This piece guides the right side of a sliding drive carrier and takes the force of its lever. Measure from the middle of the bay's front face: x right, y rearward, z up.

The carrier's side is at x 55.1 and its underside at z -14.05; it wants 0.3 mm of side play and may arrive 2.5 mm off centre. The lever's heel, 5.4 mm high, pushes rearward with 60 N at x 55.9, y 9, z 0. Its claw, 11 mm high, pulls forward with 60 N on a face at y 12, and needs free room behind that to y 21. The claw must not be able to hook anywhere else.

Fixings: chassis dimples at x 71.2, y 40 and 181, z 8; front moulding's lug under the top, at x 65.7, y 16; rear panel's inner face at y 204, holes at x 65, z -2.5 and 12; lid's 4 mm collar at y 198.2, z 12. The top is at z 20.55. A circuit board stands behind the front moulding at x 61.7 to 71.7, y 7 to 8.6, and reaches up to z 13.6. A 0.3 mm leaf spring with 3.6 mm holes at y 36 and 42, z -7.5, must reach the carrier from outside at y 46 to 65. A cable plug passes the wall at y 198.3, z 2. We build 20,000 a year.

One strip of 1 mm galvanised steel does all this when folded: outer flange, top strip, guide wall at x 55.4, and a runner that reaches 4.6 mm under the carrier. A progressive die makes it. The wall's front end flares 25 degrees to catch a carrier that comes in off centre.

The lever works on a bar left between a front notch and a window, 3 mm deep from y 9 to 12. The window is 13 mm high for the 11 mm claw; the notch is 7 mm, so the heel passes and the claw can't. As a supported beam the bar sees 60 × 13 / 4 = 195 N mm, and 195 / 1.5 = 130 MPa. The window's corners are rounded to 0.8 mm, since stress is higher there.

An ear at the rear meets the panel. Chassis and panel screws get drawn, tapped collars. Two hollow pegs outside the wall are staked over the leaf, which reaches through a window. Another window at the rear lets a cable plug through.

CAD program (CadQuery, mm):

```python
"""Right rail."""

from math import cos, radians, sin, tan
import cadquery as cq

WIDTH, HEIGHT, DEPTH = 146, 41.1, 205
SIDE, TOP = WIDTH / 2, HEIGHT / 2
SHEET, BEND = 1, 1  # thickness and inside radius
CORNER = SHEET + BEND
BEZEL_W, BEZEL_D = 147.6, 5
SIDE_SCREW_Y, SIDE_SCREW_Z = (40, 181), 8
DIMPLE_H = 0.8
SEAM_Y = 195
RAIL_X, RAIL_Y = 55.4, 22.5  # face of the guide wall, and where its upper bend begins
RAIL_OUT = SIDE - SHEET - DIMPLE_H
STRIP_X, RELIEF = 57, 1.2
FLANGE_Z, FLANGE_FRONT_Z = 4, 14  # lower edge of a rail's outer flange
RUNNER_X = 50.5
LEAD_IN, RIGHT_FLARE = 25, (5.3, (-9.4, 9.4))  # degrees; length and height of the guide wall's flared end
EAR_Z, EAR_SCREW_X, EAR_SCREW_Z = (-10.5, 17), 65, (-2.5, 12)
LID_SCREW = (198.2, 12)
M3 = 3
SINK_HOLE = 3.4
SINK_D = 4.8
COLLAR_H = 1
STANDOFF_L = 8
OPENING_W = 115.2
STILE_X = (BEZEL_W + OPENING_W) / 4
LUG_SCREW_Y = 16
DRAFT = 1
CARRIER_H = 28.1
TRAY_Z = CARRIER_H / 2
BAR_Y, CATCH_END, CATCH_TOP = (9, 12), 21, 16  # the right rail's catch
HEEL_SLOT_H = 7
CLAW_SLOT_H = 13
LEAF_T = 0.3
LEAF_W = 6
LEAF_FOOT = 4
LEAF_ARM = 16
LEAF_TIP = 3
LEAF_Y = 42
LEAF_Z = -7.5
PEG_D, PEG_BORE, PEG_H, PEG_PITCH, STAKE_D = 3.5, 2.5, 1, 6, 4.4  # hollow pegs drawn from the rail, and staked over the leaf
MAIN_Y = DEPTH - STANDOFF_L
CABLE_PLUG_Z = 2


def span(x, y, z):
    """A block from x[0] to x[1], from y[0] to y[1] and from z[0] to z[1]."""
    return cq.Workplane("XY", origin=(x[0], y[0], z[0])).box(x[1] - x[0], y[1] - y[0], z[1] - z[0], centered=False)


def about(middle, length):
    return middle - length / 2, middle + length / 2


wall = (RAIL_X, RAIL_X + SHEET)
front, (flare, flare_z) = BAR_Y[0], RIGHT_FLARE

# flange, strip, guide wall and runner
rail = (
    cq.Workplane("XZ", origin=(0, BEZEL_D, 0))
    .moveTo(RAIL_OUT, FLANGE_Z)
    .lineTo(RAIL_OUT, TOP - CORNER)
    .tangentArcPoint((-CORNER, CORNER))
    .lineTo(RAIL_X + CORNER, TOP)
    .tangentArcPoint((-CORNER, -CORNER))
    .lineTo(RAIL_X, -TRAY_Z + BEND)
    .tangentArcPoint((-BEND, -BEND))
    .lineTo(RUNNER_X, -TRAY_Z)
    .lineTo(RUNNER_X, -TRAY_Z - SHEET)
    .lineTo(wall[1] - CORNER, -TRAY_Z - SHEET)
    .tangentArcPoint((CORNER, CORNER))
    .lineTo(wall[1], TOP - CORNER)
    .tangentArcPoint((BEND, BEND))
    .lineTo(RAIL_OUT - CORNER, TOP - SHEET)
    .tangentArcPoint((BEND, -BEND))
    .lineTo(RAIL_OUT - SHEET, FLANGE_Z)
    .close()
    .extrude(BEZEL_D - SEAM_Y)
)

# the strip's flat front end, with room under it for the circuit board
strip_cut = (0, RAIL_X + CORNER + SHEET / 2)
rail = (
    rail.cut(span(strip_cut, (0, RAIL_Y), (CATCH_TOP, TOP)))
    .cut(span(strip_cut, (0, front), (-TOP, TOP)))
    .union(span((STRIP_X, STILE_X), (BEZEL_D, RAIL_Y - RELIEF), (TOP - SHEET, TOP)))
    .cut(span(about(RAIL_OUT - SHEET / 2, 2 * SHEET), (0, RAIL_Y), (0, FLANGE_FRONT_Z)))
)

# ear for the rear panel
ear = DEPTH - SHEET
rail = rail.union(
    cq.Workplane("XY", origin=(0, 0, EAR_Z[0]))
    .moveTo(wall[0], SEAM_Y)
    .lineTo(wall[0], ear - CORNER)
    .tangentArcPoint((CORNER, CORNER))
    .lineTo(RAIL_OUT, ear)
    .lineTo(RAIL_OUT, ear - SHEET)
    .lineTo(wall[0] + CORNER, ear - SHEET)
    .tangentArcPoint((-BEND, -BEND))
    .lineTo(wall[1], SEAM_Y)
    .close()
    .extrude(EAR_Z[1] - EAR_Z[0])
)

# the flared end takes up all that the bezel lets through
lead = radians(LEAD_IN)
bend_x, bend_y = wall[0] + CORNER, front - 1 + (BEND + SHEET / 2) * tan(lead / 2)
tip_x, tip_y = RAIL_X + SHEET / 2 + flare * tan(lead), front - 1 - flare
half_x, half_y = SHEET / 2 * cos(lead), SHEET / 2 * sin(lead)
rail = rail.union(
    cq.Workplane("XY", origin=(0, 0, flare_z[0]))
    .moveTo(wall[0], front)
    .lineTo(wall[0], bend_y)
    .tangentArcPoint((CORNER * (1 - cos(lead)), -CORNER * sin(lead)))
    .lineTo(tip_x - half_x, tip_y - half_y)
    .lineTo(tip_x + half_x, tip_y + half_y)
    .lineTo(bend_x - BEND * cos(lead), bend_y - BEND * sin(lead))
    .tangentArcPoint((-BEND * (1 - cos(lead)), BEND * sin(lead)))
    .lineTo(wall[1], front)
    .close()
    .extrude(flare_z[1] - flare_z[0])
)

# window for the earth spring, and hole for the lid's collar
leaf_window = (LEAF_Y + LEAF_FOOT - 0.5, LEAF_Y + LEAF_FOOT + LEAF_ARM + LEAF_TIP + 1)
rail = rail.cut(span(wall, leaf_window, about(LEAF_Z, LEAF_W + 1)).edges("|X").fillet(0.5))
rail = rail.cut(
    cq.Workplane("YZ", origin=(RAIL_X, 0, 0)).pushPoints([LID_SCREW]).circle((M3 + SHEET + 0.2) / 2).extrude(SHEET)
)

# pegs, staked over the leaf
pegs = [(LEAF_Y - PEG_PITCH, LEAF_Z), (LEAF_Y, LEAF_Z)]
stake_h = (PEG_H - LEAF_T) * (PEG_D**2 - PEG_BORE**2) / (STAKE_D**2 - PEG_BORE**2)
rail = (
    rail.union(cq.Workplane("YZ", origin=(wall[1], 0, 0)).pushPoints(pegs).circle(PEG_D / 2).extrude(LEAF_T))
    .union(cq.Workplane("YZ", origin=(wall[1] + LEAF_T, 0, 0)).pushPoints(pegs).circle(STAKE_D / 2).extrude(stake_h))
    .cut(cq.Workplane("YZ", origin=(RAIL_X, 0, 0)).pushPoints(pegs).circle(PEG_BORE / 2).extrude(2 * SHEET))
)

# a bar whose front edge the heel pushes and whose rear edge, slanted by the claw's draft, the claw pulls, and a window for the cable's plug
half, slant = CLAW_SLOT_H / 2, CLAW_SLOT_H / 2 * tan(radians(DRAFT))
claw_slot = (
    cq.Workplane("YZ", origin=(RAIL_X, 0, 0))
    .polyline([(BAR_Y[1] - slant, -half), (CATCH_END, -half), (CATCH_END, half), (BAR_Y[1] + slant, half)])
    .close()
    .extrude(STILE_X - RAIL_X)
    .edges("|X")
    .fillet(0.8)
)
heel_slot = span((RAIL_X, STILE_X), (0, BAR_Y[0]), about(0, HEEL_SLOT_H))
plug_window = span((RAIL_X, STILE_X), about(MAIN_Y + 1.3, 5), about(CABLE_PLUG_Z, 9)).edges("|X").fillet(1)
rail = rail.cut(claw_slot).cut(heel_slot).cut(plug_window)

# drawn collars, tapped M3
side_taps = [(y, SIDE_SCREW_Z) for y in SIDE_SCREW_Y]
rear_taps = [(EAR_SCREW_X, z) for z in EAR_SCREW_Z]
collar_d = M3 + SHEET
rail = (
    rail.union(
        cq.Workplane("YZ", origin=(RAIL_OUT - SHEET, 0, 0)).pushPoints(side_taps).circle(collar_d / 2).extrude(-COLLAR_H)
    )
    .union(cq.Workplane("XZ", origin=(0, ear - SHEET, 0)).pushPoints(rear_taps).circle(collar_d / 2).extrude(COLLAR_H))
    .cut(cq.Workplane("YZ", origin=(RAIL_OUT, 0, 0)).pushPoints(side_taps).circle(M3 / 2).extrude(-SHEET - COLLAR_H))
    .cut(cq.Workplane("XZ", origin=(0, ear, 0)).pushPoints(rear_taps).circle(M3 / 2).extrude(SHEET + COLLAR_H))
)

# countersink in the strip
result = (
    rail.copyWorkplane(cq.Workplane("XY", origin=(0, 0, TOP)))
    .pushPoints([(STILE_X, LUG_SCREW_Y)])
    .cskHole(SINK_HOLE, SINK_D, 90)
)
```
